Thirty of these plates go into every switch, 600,000 a year, so the plate must be simple to make and fix. They stand in arc chutes, where they draw in the arc from opening contacts, divide it and cool it.

Each plate lies in a plane through the shaft axis; its neighbours are 5° away on either side. The chute's two insulating walls are 23 mm apart inside and 1.5 mm thick, and can be slotted to hold the plates. Two blades swing past along the chute's middle, 9 mm thick overall, with tips 28 mm from the shaft. They must not touch the plate. The chute has room out to 50 mm from the shaft. Plates must stay put under the blast of the arc.

The arc is drawn magnetically into iron, so the plate is DC01 steel, 1 mm thick, blanked flat and zinc plated. At 25 mm radius, neighbours 5° apart are 2.2 mm between centres, which leaves about 1.2 mm of air.

The plate runs from 25 to 47 mm radius and fills the 23 mm between the walls. A notch 12 mm wide lets the blades through with 1.5 mm on each side. Past their tips, from 29 mm, it narrows to 3 mm at 35 mm, leading the arc into the steel.

Two tabs on each side, 3 mm wide, enter slots in the walls and stop the plate from turning. The outer tabs are staked into heads 0.6 mm high and 4.5 mm wide, so the plates themselves hold the two walls together without screws.

The part in CadQuery (millimetres):

```python
"""Splitter. Its notch clears the blades, then narrows to draw the arc in. The outer tabs are staked."""

import cadquery as cq

BLADE_L = 56
CHUTE_W, CHUTE_T = 26, 1.5
SPLITTER_T = 1
SPLITTER_IN, SPLITTER_OUT, SPLITTER_TABS, TAB_W = 25, 47, (30.5, 44), 3
NOTCH_W, NOTCH_ROOT = 12, 35
STAKE_W, STAKE_H = 4.5, 0.6


def outline(*corners):
    """A plate with corners of (x, y) or (x, y, corner radius)."""
    plate = cq.Workplane("XY").polyline([c[:2] for c in corners]).close().extrude(SPLITTER_T / 2, both=True)
    for x, y, radius in (c for c in corners if len(c) == 3):
        plate = plate.edges("|Z").edges(cq.selectors.NearestToPointSelector((x, y, 0))).fillet(radius)
    return plate


staked = True

side, inner, outer = CHUTE_W / 2 - CHUTE_T, *SPLITTER_TABS
part = outline((SPLITTER_OUT, 0), (SPLITTER_OUT, side, 1), (SPLITTER_IN, side, 1), (SPLITTER_IN, NOTCH_W / 2, 1),
               (BLADE_L / 2 + 1, NOTCH_W / 2, 2), (NOTCH_ROOT, 1.5, 1), (NOTCH_ROOT, 0))
for tab, length in ((inner, CHUTE_T), (outer, CHUTE_T if staked else CHUTE_T + STAKE_H * STAKE_W / TAB_W)):
    part = part.union(cq.Workplane("XY", origin=(tab, side + length / 2, 0)).box(TAB_W, length, SPLITTER_T))
if staked:
    part = part.union(
        cq.Workplane("XY", origin=(outer, (CHUTE_W + STAKE_H) / 2, 0)).box(STAKE_W, STAKE_H, SPLITTER_T)
    )

result = part.union(part.mirror("XZ"))
```
